In an electric cylinder, the piston ties a ball nut to a hollow rod, guides both in a 40 mm bore at 250 mm/s and keeps them from turning under 3.8 N·m; 300 a year. From its rear end, the 32 mm nut seats 30 mm deep with an M26 × 1.5 nose 12 mm long beyond, its grease hole is at 22 mm and an M4 set screw at 36 mm locks its nose; the rod enters the front with a 13.5 mm M26 × 1.5 spigot, a 16 mm screw passes through, the barrel has a greased keyway 6.2 mm wide that reaches 22.5 mm from the axis, and a 4 × 1 mm magnet strip must sit 4 mm from the rear for the limit switches. Both threads are drawn to 50 N·m, thrust peaks at 4,000 N, or about 7 kN if the drive pushes on against an end buffer, and there is room for 82 mm of length.

The piston is turned from 6061-T6, with its outside, grooves and nut seat in one chucking so that the nut runs true to the bore. Thrust passes only from the nut's shoulder forward. The weakest section there is under the front band groove: 7,000 N on π/4 × (36.9² − 26²) = 538 mm² is 13 MPa, so aluminium is ample.

At 82 mm long it holds two 16 mm threads and two guide bands, 61 mm from centre to centre. The body is 39 mm, so only the 39.9 mm bands touch the barrel's round bore.

A pocket of 36 × 6 mm takes a pressed-in slider for the keyway. At 21 mm radius the torque puts 3.8 / 0.021 = 180 N on it. The pocket's floor stays 3 mm outside the threads.

Flats 36 mm apart take the spanner. A ring groove leads grease to the nut's hole and, through a 1.5 mm hole, to the keyway side.

The part in build123d (millimetres):

```python
"""Piston."""

import math
from build123d import *

LEAD_IN = 0.5  # chamfer on bores, spigots and shaft ends
STROKE = 100
OVERTRAVEL = 5
YOKE_H = 26  # from the middle of the cylinder's lower universal joint, where the Z_ stations start, to the joint's mounting face
HOUSING_H = 35
COVER_T = 8
BARREL_L = 270
BARREL_BORE = 40
REAR_CAP_T = 12
REAR_SPIGOT_L = 20
STOP_RING_T = 10
FRONT_SPIGOT_L = 26
NUT_D = 32
NUT_L = 42
NOSE_THREAD = 26
ROD_PITCH = 1.5
NUT_TAIL = 12
NUT_OIL_AT = 34
PISTON_D, PISTON_THREAD_L, GROOVE_D = 39, 16, 36.9
PISTON_FLATS, PISTON_FLATS_AT, PISTON_FLATS_L, PISTON_FLATS_R = 36, 54, 24, 5
BAND_W = 6
BANDS_AT = (11, 72)
MAGNET_W = 4
MAGNET_AT = 4
GUIDE_KEY_W = 6
GUIDE_KEY_L = 36
GUIDE_KEY_H = 6.2
GUIDE_KEY_AT = 51
GUIDE_KEY_FLOOR = 16
PISTON_GREASE_D, PISTON_GREASE_AT, PISTON_LOCK_AT = 3, NUT_OIL_AT - NUT_TAIL, 36
GREASE_RING_D, KEY_GREASE_D = 34, 1.5  # the ring leads the grease round to the nut's oil hole, and by a fine hole into the keyway
Z_COVER = YOKE_H
Z_HOUSING = Z_COVER + COVER_T
Z_DECK = Z_HOUSING + HOUSING_H
Z_BARREL = Z_DECK + REAR_CAP_T
Z_FRONT_CAP = Z_BARREL + BARREL_L
Z_HOME_RING = Z_BARREL + REAR_SPIGOT_L
Z_STOP_RING = Z_FRONT_CAP - FRONT_SPIGOT_L - STOP_RING_T
Z_NUT = Z_HOME_RING + STOP_RING_T + OVERTRAVEL
Z_PISTON = Z_NUT + NUT_TAIL
Z_ROD = Z_STOP_RING - OVERTRAVEL - STROKE
PISTON_L = Z_ROD - Z_PISTON
NUT_SEAT_L = NUT_L - NUT_TAIL


def contour(corners):
    """A turned outline with its chamfers cut. Corners are (diameter, z), (diameter, z, chamfer) or (diameter, z, "R", radius)."""
    points = []
    for k, (d, z, *size) in enumerate(corners):
        if len(size) != 1:
            points.append((d, z, *size))
            continue
        for other in (corners[k - 1], corners[(k + 1) % len(corners)]):
            run = math.hypot((other[0] - d) / 2, other[1] - z)
            points.append((d + (other[0] - d) * size[0] / run, z + (other[1] - z) * size[0] / run))
    return points


def half_section(corners):
    with BuildSketch(Plane.XZ) as section:
        Polygon(*[(d / 2, z) for d, z, *_ in contour(corners)], align=None)
        for d, z, _, radius in [corner for corner in corners if len(corner) == 4]:
            fillet(section.vertices().sort_by_distance((d / 2, z, 0))[0], radius)
    return section.sketch


def core_of(thread, pitch):
    return thread - pitch


PISTON_GROOVES = [(BANDS_AT[0], BAND_W), (MAGNET_AT, MAGNET_W), (BANDS_AT[1], BAND_W)]
GREASE_RING = (PISTON_GREASE_AT - 2, PISTON_GREASE_AT + 2)
PISTON_CORE = core_of(NOSE_THREAD, ROD_PITCH)
PISTON_SECTION = [
    (NUT_D, 0, LEAD_IN), (PISTON_D, 0, LEAD_IN), (PISTON_D, PISTON_L, LEAD_IN), (NOSE_THREAD, PISTON_L),
    (NOSE_THREAD, PISTON_L - PISTON_THREAD_L), (PISTON_CORE, PISTON_L - PISTON_THREAD_L),
    (PISTON_CORE, NUT_SEAT_L + PISTON_THREAD_L), (NOSE_THREAD, NUT_SEAT_L + PISTON_THREAD_L), (NOSE_THREAD, NUT_SEAT_L), (NUT_D, NUT_SEAT_L),
]
GUIDE_KEY_SEAT = Plane((0, -GUIDE_KEY_FLOOR, GUIDE_KEY_AT), (0, 0, 1), (0, -1, 0))

with BuildPart() as piston:
    revolve(half_section(PISTON_SECTION), Axis.Z)
    for z, width in PISTON_GROOVES:
        revolve(half_section([(GROOVE_D, z), (BARREL_BORE, z), (BARREL_BORE, z + width), (GROOVE_D, z + width)]), Axis.Z, mode=Mode.SUBTRACT)
    with Locations((0, 0, PISTON_GREASE_AT)):
        Cylinder(GREASE_RING_D / 2, GREASE_RING[1] - GREASE_RING[0], mode=Mode.SUBTRACT)
    with BuildSketch(GUIDE_KEY_SEAT):
        SlotOverall(GUIDE_KEY_L, GUIDE_KEY_W)
    extrude(amount=GUIDE_KEY_H, mode=Mode.SUBTRACT)
    with BuildSketch(Plane.XZ), Locations((0, PISTON_FLATS_AT)), PolarLocations(PISTON_FLATS / 2, 2):
        RectangleRounded(PISTON_D, PISTON_FLATS_L, PISTON_FLATS_R, align=(Align.MIN, Align.CENTER))
    extrude(amount=PISTON_D, both=True, mode=Mode.SUBTRACT)
    for d, height in ((PISTON_GREASE_D, PISTON_GREASE_AT), (4, PISTON_LOCK_AT)):
        with Locations(Plane((0, PISTON_D / 2, height), z_dir=(0, 1, 0))):
            Hole(d / 2, PISTON_D / 2)
    with Locations(Plane((0, -PISTON_D / 2, PISTON_GREASE_AT), z_dir=(0, -1, 0))):
        Hole(KEY_GREASE_D / 2, PISTON_D / 2)

result = piston.part
```
